Job: lift a steel cover strip off its slot as the carriage comes, one at each end of the carrier. Distances are from the carriage's middle, heights from the bore's axis.

The strip, 8 x 0.15 mm, lies at height 12.5. It must run level at 15.5 out to 22, and be down again by 46, bent no tighter than 45 mm radius. The slot is 4.2 mm wide. The carrier's web ends at 20, above a floor at height 7.2, with a 1.6 mm radius in the corner. The web has a socket: a 4 mm round hole at 17, height 10.4, open to the end through a 2.5 mm neck. A wear ring beyond has a notch 4.2 mm wide from 37 to 40, which your part must engage to stop the ring turning. No screws fit here. 2,000 a year, 1.5 m/s.

The strip rubs on this part all the time, so it is acetal, moulded flat as a fin. It is 3.8 mm thick, which leaves 0.2 mm on each side in the slot.

The strip has 24 mm to fall 3 mm. Two equal arcs do that with a radius of (24² + 3²) / (4 x 3) = 48.75 mm, above the 45 mm limit. The fin's top follows the first arc, from 22 to 34. From there it drops away in a straight line and lets the strip bend back by itself.

The fin hangs in the web by a round knob, 0.1 mm larger than its socket, which is pressed in from the side. Its neck is 2.3 mm. The nose ends at 39.8, inside the ring's notch. A 10 x 3 mm opening takes plastic out of the fin's body.

The model, in build123d:

```python
"""Strip deflector. A fin that runs in the slot and lifts the strip. x runs along the travel, y is up."""

from build123d import *

DECK_Z = 39.5  # the cover strip's height above the underside of the slotted profile
BORE_Z = 27  # the bore's axis, from the same underside; all heights below are from this axis
DECK_H = DECK_Z - BORE_Z
PEG_FIT = 0.1
BODY_FLAT = 7.2
WEB_L = 40
CORNER_R = 1.6
KNOB_D, KNOB_Y, KNOB_H, KNOB_NECK = 4, 17, 10.4, 2.5
FIN_T, FIN_END, FIN_NOSE_H, FIN_RIM = 3.8, 40, 11, 2
LIFT, CREST_Y, RAMP_L = 3, 22, 24
RAMP_R = (RAMP_L**2 + LIFT**2) / (4 * LIFT)


def knob_outline(tight=0):
    """The round end by which a deflector hangs in the web."""
    with BuildSketch() as knob:
        with Locations((KNOB_Y, KNOB_H)):
            Circle((KNOB_D + tight) / 2)
            Rectangle(WEB_L / 2 - KNOB_Y + 1, KNOB_NECK - 2 * tight, align=(Align.MIN, Align.CENTER))
    return knob.sketch


root, floor, crest = WEB_L / 2 + 0.05, BODY_FLAT + 0.05, DECK_H + LIFT
nose = FIN_END - 0.2
with BuildPart() as fin:
    with BuildSketch():
        with BuildLine():
            Polyline((CREST_Y + RAMP_L / 2, crest - LIFT / 2), (nose, FIN_NOSE_H), (nose, floor), (root + CORNER_R, floor), (root, floor + CORNER_R), (root, crest), (CREST_Y, crest))
            RadiusArc((CREST_Y, crest), (CREST_Y + RAMP_L / 2, crest - LIFT / 2), RAMP_R)
        make_face()
        add(knob_outline(tight=PEG_FIT))
        with Locations((CREST_Y + RAMP_L / 4, FIN_NOSE_H)):
            SlotOverall(RAMP_L / 2 - FIN_RIM, FIN_RIM + 1, mode=Mode.SUBTRACT)
    extrude(amount=FIN_T / 2, both=True)

result = fin.part
```
